Please design the top of a folding toy quadcopter that should look like a sports car. Datum: centreline, y toward the tail, z from the floor; mm.

- It closes four arm pivots at (±20, -30.5) and (±20, 41.5). Bores are 4.8. The lower pins end at z = 43 and 21.3; the canopy's faces round the pivots lie at z = 45.1, just over the front arms, and at 24.7, on the ears of the battery frame. A 1.7 x 10 tapping screw comes up each pivot and reaches 4.2 past the lower pin.
- Arm stops end in 2.7 pegs, 2 high, at (±18.2, -38.5, 42.3) and (±20.2, 49, 24.8).
- Power switch: plunger at (0, 3), top z = 44.9, worked by a separate button 11.4 x 7.
- Pressure sensor's foam: 12 x 10 at (0, 14.5), to be pressed to z = 44.5 and shut off from draughts.
- Battery: 27 wide, top z = 37.3, leaves at y = 53.
- Front arms swing beneath, tops at z = 45 out to 12 from the pivot, rising to 46.1 at 16; folded, they lie outside x = 19 behind y = 0.
- Nose lens: top z = 41.2, ends at y = -43.8. From there to the front arms the lower shell's edge is at z = 37.4; behind y = 0.5 it is at 24.8.
- Light board: upright across the nose, 23 wide, y = -50.5 to -49.5, top z = 43.7, to be held down.

Two clear headlamps are glued in, each with a 1.6 peg down through the canopy at (±17.5, -44.6) to lead the nose light in. Knocks expected; 200,000 a year.

A crowned, creased skin with this much detail inside is a moulding: ABS, 1.3 mm thick, with everything inside drawn straight down.

The upper pivot pins are 2.1 mm long at the front and 3.4 mm at the rear, so they meet the lower pins' ends. Their 1.35 mm pilots take the screws, which makes the four pivots the canopy's only fastening. Beside each pin a socket takes the stop's peg, and a rib ties the two together, so a shoved arm does not bend the stop alone.

The lower edge rises to z = 45.4 over the front arms' roots and to 46.35 behind them, where the higher beams swing under it, and behind them the body narrows to 34 mm. Shoulders cover the rear pivots.

The button's opening has 0.2 mm of play and a wall round it, with two pegs for the button's tab. A thin collar presses on the foam all round and closes its window. The headlamps sit in recesses with a thickened bed beneath. Shallow panels and a 0.9 mm spoiler give the car look.

The model, in CadQuery:

```python
"""Canopy."""

import math
import cadquery as cq

WALL, THIN, ROOF_WALL = 1.2, 1.05, 1.3  # shells; arms and small cases; canopy
DRAFT, RIB_DRAFT = 1.0, 0.6
SEAM = 0.1  # between shells that only meet for the eye
PLAY = 0.2  # on the diameter of moulded running fits
LEAD = 0.3  # lead-in chamfers
LARGE = dict(d=1.7, length=6, pilot=1.35, clear=2.0, sink=3.7, boss=3.8)
PIVOT_X = 20
FRONT = dict(y=-30.5, z=41, length=70, open=-28.5, folded=81, stop=7.4, core=2)
REAR = dict(y=41.5, z=19.3, length=65, open=22, folded=-81, stop=6.3, core=1.3)
ROOT_TOP = 4
ROOT_BOTTOM = -3
PIVOT_D, PIVOT_PLAY = 4.8, 0.14
END_PLAY = 0.1
BODY_HALF = 17
TAIL_Y = 53
WAIST_Z = 24.9
LENS_BOTTOM = 37.4
LENS_TOP = 41.3
LENS_END = -43.5
NOSE = (24.6, -59.7, 25)
CANOPY_PLAN = [NOSE, (26.2, -14.5, 2.5), (BODY_HALF, -2.5, 3), (BODY_HALF, TAIL_Y, 4)]
SHOULDER_PLAN = [(13, 22, 0), (26.2, 36.5, 3), (26.2, 45.5, 3), (23, 51.2, 3), (13, 52.4, 0)]
SHOULDER_SLOPE = ((26.2, 26.6), (BODY_HALF, 31.6))
SIDE_SEAM = ((0.6, WAIST_Z), (-1, 46.35))  # where the canopy's skirt begins
POCKET_FRONT, POCKET_LOW, POCKET_HIGH, POCKET_REAR = -38.9, 45.4, 46.35, -18.5
ROOF_ROWS = [(-61, 40.2, 4, 40, 12, 37.5), (-58.5, 43, 7, 42.4, 16, 38), (-56.5, 44.4, 9, 43.8, 19, 38.5), (-54, 45.5, 10.7, 44.9, 21, 38.8), (-50, 47, 12.3, 46.3, 23.8, 39.2),
             (-45, 48.4, 14, 47.8, 26.3, 40), (-38.5, 49.6, 16.3, 49.2, 28, 41.8), (-30, 50.5, 18.7, 49.9, 29.5, 43), (-20, 51, 21, 50.2, 30, 43.5), (-12, 51.1, 19, 50.5, 29.5, 44),
             (-3, 50.9, 15.5, 50.4, 25, 44.5), (10, 50.2, 14.5, 49.6, 21, 44.5), (25, 48.6, 14.3, 47.9, 20, 43.3), (38, 46.6, 14.3, 45.8, 20, 41.3), (55, 43.3, 14.3, 42.3, 20, 38)]
FLANK_BULGE = 0.1
PANEL_DEPTH, SPOILER_H = 0.3, 0.9
HOOD_FLUTE = [(6.6, -45.3, 0.5), (8.6, -45, 0.5), (18.6, -20, 0.3), (17.4, -19, 0.3)]
HOOD_SEAM = [(6.4, -53.2, 12), (11.7, -49.3, 0), (11.3, -48.8, 0), (6.2, -52.5, 11.4)]  # across the nose, from lamp to lamp
SIDE_SCOOP = [(15.3, 3, 0.5), (20, 1, 0), (20, 31, 0), (14.9, 27, 0.5)]
SPOILER_PLAN = [(2.6, 15, 1), (3.6, 29.5, 1), (13.6, 35.5, 1), (13.6, 42, 1.5), (4, 40, 0)]
LAMP_PLAN = [(12.6, -49.8, 0.3), (19.5, -44.7, 0.6), (19.6, -46.6, 1), (12.2, -53.7, 0.3), (13, -54.8, 0.3), (20.9, -47.3, 1), (23.2, -39.2, 0.3), (13.6, -45.8, 0.6)]
LAMP_SEAT, LAMP_SLOPE = (17.5, -44.6, 44.85), (-0.41, 0.42)  # the floor of a lamp's recess: a point, and its rise along x and y
LAMP_PEG_D = 1.6
LAMP_BED = [(11.3, -58), (27, -52), (27, -38), (23.3, -38), (12.9, -45.2), (11.3, -50)]  # thickens the canopy under the recess
STUB_H, PAD_D = 5.1, 7  # length of the lower pivot pins, and width of the pads they stand on
STOP_PEGS = ((18.2, -38.5, 42.3), (20.2, 49, WAIST_Z - SEAM))
STOP_PEG_D = 2.7
BUTTON_Y = 3
BUTTON = (11.4, 7)
BUTTON_FLANGE = 47.8
BUTTON_FLOAT = 0.4
BUTTON_TAB, BUTTON_PEGS, BUTTON_PEG_D = (4, 12.5, THIN), [(-2.7, -14.6), (2.7, -14.6)], 1.6  # its springy tab: width, root from the button's axis, thickness
PACK_HALF = 13.5
PACK_TOP = 37.3
PACK_PLAY = 0.3
FRAME_Z = 23.5
BOARD_T = 0.8
FLIGHT_AT = (0, -3, 41.6)
BARO_AT = (0, 17.5)
FOAM = (12, 10, 3)
FOAM_SQUEEZE = 0.9
LIGHT_BOARD, LIGHT_AT, LIGHT_T = (23, 7), (0, -49.5, 40.2), 1


def tan(degrees):
    return math.tan(math.radians(degrees))


def whole(half):
    """The closed outline of which half is the +x side."""
    return [*half, *((-p[0], *p[1:]) for p in reversed(half))]


def sided(points, side):
    return [(side * p[0], *p[1:]) for p in points]


def rect(x0, x1, y0, y1, r=0):
    return [(x0, y0, r), (x1, y0, r), (x1, y1, r), (x0, y1, r)]


def around(x, y, w, h, r=0):
    return rect(x - w / 2, x + w / 2, y - h / 2, y + h / 2, r)


def outline(points, inset=0.0, on="XY", z=0.0):
    """A wire through corners (u, v) or (u, v, radius), moved in by inset, at height z over a plane."""
    spots = [cq.Vector(p[0], p[1], 0) for p in points]
    turn = math.copysign(1, sum(a.cross(b).z for a, b in zip(spots, spots[1:] + spots[:1])))
    corners = []
    for k, (spot, given) in enumerate(zip(spots, points)):
        a, b = (spot - spots[k - 1]).normalized(), (spots[(k + 1) % len(spots)] - spot).normalized()
        spot = spot + cq.Vector(-a.y - b.y, a.x + b.x, 0) * (turn * inset / (1 + a.dot(b)))
        if len(given) < 3 or not given[2]:
            corners.append([spot])
            continue
        r, half = max(given[2] - inset * math.copysign(1, turn * a.cross(b).z), 0.15), math.acos(a.dot(b)) / 2
        corners.append([spot - a * (r * math.tan(half)), spot + (b - a).normalized() * (r * (1 / math.cos(half) - 1)), spot + b * (r * math.tan(half))])
    edges = []
    for corner, following in zip(corners, corners[1:] + corners[:1]):
        if len(corner) == 3:
            edges.append(cq.Edge.makeThreePointArc(*corner))
        if (following[0] - corner[-1]).Length > 1e-6:
            edges.append(cq.Edge.makeLine(corner[-1], following[0]))
    return cq.Wire.assembleEdges(edges).moved(cq.Workplane(on).workplane(offset=z).plane.location)


def pad(points, z0, z1, inset=0.0, draft=DRAFT, on="XY"):
    """An outline drawn out from z0 to z1, narrowing by its draft on the way."""
    first = outline(points, inset, on, z0)
    if not draft:
        return cq.Workplane(on).add(first).toPending().extrude(z1 - z0)
    last = outline(points, inset + abs(z1 - z0) * tan(draft), on, z1)
    return cq.Workplane(obj=cq.Solid.makeLoft([first, last], True))


def across(points, half=40, inset=0.0):
    """A side outline (y, z) drawn straight through along x."""
    return pad(points, -half, half, inset, 0, "YZ")


def turned(profile, spots):
    """A profile (r, z) turned about the vertical at each spot."""
    one = cq.Workplane("XZ").polyline(profile).close().revolve(360, (0, 0), (0, 1)).val()
    return cq.Workplane().pushPoints(spots).eachpoint(lambda at: one.moved(at))


def boss(spots, d, z0, z1, draft=RIB_DRAFT, lead=0.0):
    """Round bosses that are d across at their free end z1 and thicken toward z0."""
    way, r = math.copysign(1, z1 - z0), d / 2
    tip = [(r, z1 - way * lead), (r - lead, z1)] if lead else [(r, z1)]
    return turned([(0, z0), (r + (abs(z1 - z0) - lead) * tan(draft), z0), *tip, (0, z1)], spots)


def bore(spots, d, z0, z1, lead=0.0, draft=0.0):
    """Holes from the mouth z0, where they are d across, to z1."""
    way, r = math.copysign(1, z1 - z0), d / 2
    mouth = [(r + lead, z0), (r, z0 + way * lead)] if lead else [(r, z0)]
    return turned([(0, z0), *mouth, (r - (abs(z1 - z0) - lead) * tan(draft), z1), (0, z1)], spots)


def slots(spots, w, h, z0, z1):
    """Round-ended slots, w by h."""
    return cq.Workplane(origin=(0, 0, z0)).pushPoints(spots).slot2D(w, h).extrude(z1 - z0)


def evenly(rows, count):
    """Rows at even steps, on curves through the given rows that never overshoot them."""
    steps = [math.dist(a, b) for a, b in zip(rows, rows[1:])]
    rates = [[(v - u) / h for u, v in zip(a, b)] for a, b, h in zip(rows, rows[1:], steps)]
    slopes = [rates[0], *([2 * p * q / (p + q) if p * q > 0 else 0 for p, q in zip(a, b)] for a, b in zip(rates, rates[1:])), rates[-1]]
    starts, out = [sum(steps[:k]) for k in range(len(steps))], []
    for i in range(count):
        s = i * sum(steps) / (count - 1)
        k = max(n for n, start in enumerate(starts) if start <= s)
        t, h = (s - starts[k]) / steps[k], steps[k]
        out.append([(1 + 2 * t) * (1 - t) ** 2 * a + t * (1 - t) ** 2 * h * p + t * t * (3 - 2 * t) * b + t * t * (t - 1) * h * q
                    for a, b, p, q in zip(rows[k], rows[k + 1], slopes[k], slopes[k + 1])])
    return out


def pivots(arm):
    return [(side * PIVOT_X, arm["y"]) for side in (1, -1)]


def shifted(spots, at):
    return [(at[0] + x, at[1] + y) for x, y in spots]


def flip(p):
    return cq.Vector(-p.x, p.y, p.z)


def roof(depth):
    """All that lies under the canopy's top, depth below its skin: a crowned bonnet, a crease, and a rounded flank each side."""
    rows, sections = evenly(ROOF_ROWS, 30), []
    for k, (y, crown, xs, zs, xe, ze) in enumerate(rows):
        a, b = rows[max(k - 1, 0)], rows[min(k + 1, len(rows) - 1)]
        drop = depth * math.hypot(1, (b[1] - a[1]) / (b[0] - a[0]))
        crease, foot = cq.Vector(xs, y, zs), cq.Vector(xe, y, ze)
        out = cq.Vector(zs - ze, 0, xe - xs)
        waist = (crease + foot) * 0.5 + out * FLANK_BULGE - out.normalized() * drop
        crease, foot = crease - cq.Vector(0.15 * drop, 0, drop), foot - (out.normalized() + cq.Vector(0.3, 0, -0.3)).normalized() * drop
        sill = cq.Vector(foot.x + 8, y, WAIST_Z - 8)
        sections.append(cq.Wire.assembleEdges([
            cq.Edge.makeSpline([flip(crease), cq.Vector(0, y, crown - drop), crease], parameters=[0, 0.5, 1]),
            cq.Edge.makeSpline([crease, waist, foot], parameters=[0, 0.5, 1]),
            cq.Edge.makeLine(foot, sill), cq.Edge.makeLine(sill, flip(sill)), cq.Edge.makeLine(flip(sill), flip(foot)),
            cq.Edge.makeSpline([flip(foot), flip(waist), flip(crease)], parameters=[0, 0.5, 1])]))
    return cq.Workplane(obj=cq.Solid.makeLoft(sections))


def canopy_body(depth):
    """The canopy as a solid, depth below its skin, with the shoulders over the rear arms."""
    low = WAIST_Z - (1 + depth) * bool(depth)
    (x0, z0), (x1, z1) = SHOULDER_SLOPE
    slope = (z1 - z0) / (x0 - x1)
    inset = depth - (WAIST_Z - low) * tan(DRAFT)
    under_slope = pad(whole([(x0 + 4, low - 3), (x0 + 4, z0 - 4 * slope), (x1 - 3, z1 + 3 * slope)]), -60, 0, depth, 0, "XZ")
    shoulder = pad(whole(SHOULDER_PLAN), low, 40, inset).intersect(under_slope)
    return pad(whole(CANOPY_PLAN), low, 55, inset).intersect(roof(depth)).union(shoulder)


CANOPY_EDGE = [(-70, 10), (-70, LENS_TOP), (LENS_END - 0.3, LENS_TOP), (LENS_END, LENS_BOTTOM + SEAM), (POCKET_FRONT - 0.5, LENS_BOTTOM + SEAM), (POCKET_FRONT, POCKET_LOW),
               (POCKET_REAR - 3, POCKET_LOW), (POCKET_REAR, POCKET_HIGH), SIDE_SEAM[1], SIDE_SEAM[0], (SIDE_SEAM[0][0] + 1, 10)]
BATTERY_MOUTH = whole([(PACK_HALF + PACK_PLAY + 0.9, WAIST_Z - 4), (PACK_HALF + PACK_PLAY - 0.05, PACK_TOP + PACK_PLAY, 0.6)])


def lamp_seat(side):
    return cq.Plane(origin=sided([LAMP_SEAT], side)[0], normal=(-side * LAMP_SLOPE[0], -LAMP_SLOPE[1], 1))


def over_seat(plan, side, depth=0.0, inset=0.0):
    """An upright prism on a lamp's seat, or depth below it."""
    above = cq.Workplane(lamp_seat(side)).workplane(offset=-depth).box(80, 80, 40, centered=(True, True, False))
    return pad(sided(plan, side), 34, 56, inset, 0).intersect(above)


posts = ((FRONT, FRONT["z"] + ROOT_TOP + END_PLAY, 4.8), (REAR, FRAME_Z + WALL, 6))  # the arms' upper pins: shoulder, depth of the pilot hole
mid_skin = canopy_body(ROOF_WALL / 2)

inside = cq.Workplane()
for (arm, shoulder, _), (x, y, z) in zip(posts, STOP_PEGS):
    inside = inside.union(boss(pivots(arm), PAD_D - 0.8, 53, shoulder))
    inside = inside.union(boss(whole([(x, y)]), STOP_PEG_D + 2.2, 53, z + SEAM))  # sockets for the stops' pegs, tied to the pins
    for side in (1, -1):
        tie = [(PIVOT_X - 0.9, arm["y"]), (PIVOT_X + 0.9, arm["y"]), (x + 0.9, y), (x - 0.9, y)]
        inside = inside.union(pad(sided(tie, side), 53, shoulder + 0.4, draft=RIB_DRAFT))
inside = inside.union(slots([(0, BUTTON_Y)], BUTTON[0] + 2 * WALL, BUTTON[1] + 2 * WALL, BUTTON_FLANGE + BUTTON_FLOAT, 53))
inside = inside.union(boss(shifted(BUTTON_PEGS, (0, BUTTON_Y)), BUTTON_PEG_D + 1.2, 53, BUTTON_FLANGE))
# a collar on the barometer's foam shuts its window, so that air comes only through the open cells
collar, rim = around(*shifted([BARO_AT], FLIGHT_AT)[0], *FOAM[:2], 3), FLIGHT_AT[2] + BOARD_T + FOAM[2] - FOAM_SQUEEZE
inside = inside.union(pad(collar, rim, 53, 1, -RIB_DRAFT))
inside = inside.cut(pad(collar, rim, 53, 1 + THIN, RIB_DRAFT))
for side in (1, -1):  # ribs that hold the light board down
    inside = inside.union(pad(around(side * 9, LIGHT_AT[1] - LIGHT_T / 2, 1.1, 3), 50, LIGHT_AT[2] + LIGHT_BOARD[1] / 2 + SEAM, draft=0))
inside = inside.intersect(mid_skin)

beds = over_seat(LAMP_BED, 1, THIN).union(over_seat(LAMP_BED, -1, THIN)).intersect(mid_skin)

spoiler = pad(whole(SPOILER_PLAN), 44, 53, -0.3, 5).intersect(roof(-SPOILER_H))

panels = pad(whole(HOOD_SEAM), 42, 53, draft=0)
for side in (1, -1):
    for plan in (HOOD_FLUTE, SIDE_SCOOP):
        panels = panels.union(pad(sided(plan, side), 42, 53, draft=0))
panels = panels.cut(roof(PANEL_DEPTH))

canopy = (
    canopy_body(0)
    .cut(panels)
    .union(spoiler)
    .cut(canopy_body(ROOF_WALL))
    .union(beds)
    .cut(across(CANOPY_EDGE))
    .cut(pad(BATTERY_MOUTH, -60, -48, draft=0, on="XZ"))
    .union(inside)
    .cut(slots([(0, BUTTON_Y)], BUTTON[0] + PLAY, BUTTON[1] + PLAY, BUTTON_FLANGE, 53))
    .union(boss(shifted(BUTTON_PEGS, (0, BUTTON_Y)), BUTTON_PEG_D, BUTTON_FLANGE, BUTTON_FLANGE - BUTTON_TAB[2] - LEAD, draft=0, lead=LEAD))
    .cut(over_seat(LAMP_PLAN, 1))
    .cut(over_seat(LAMP_PLAN, -1))
    .cut(bore(whole([LAMP_SEAT[:2]]), LAMP_PEG_D + PLAY, LAMP_SEAT[2] - 3, LAMP_SEAT[2] + 1))
)
for arm, shoulder, depth in posts:
    tip = arm["z"] + ROOT_BOTTOM - END_PLAY + STUB_H
    canopy = canopy.union(boss(pivots(arm), PIVOT_D - PIVOT_PLAY - 0.03, shoulder, tip, lead=LEAD))
    canopy = canopy.cut(bore(pivots(arm), LARGE["pilot"], tip, tip + depth, LEAD, RIB_DRAFT))
for (x, y, z), depth in zip(STOP_PEGS, (4, 3)):
    canopy = canopy.cut(bore(whole([(x, y)]), STOP_PEG_D + PLAY, z + SEAM, z + depth, 0.2, RIB_DRAFT))

result = canopy
```
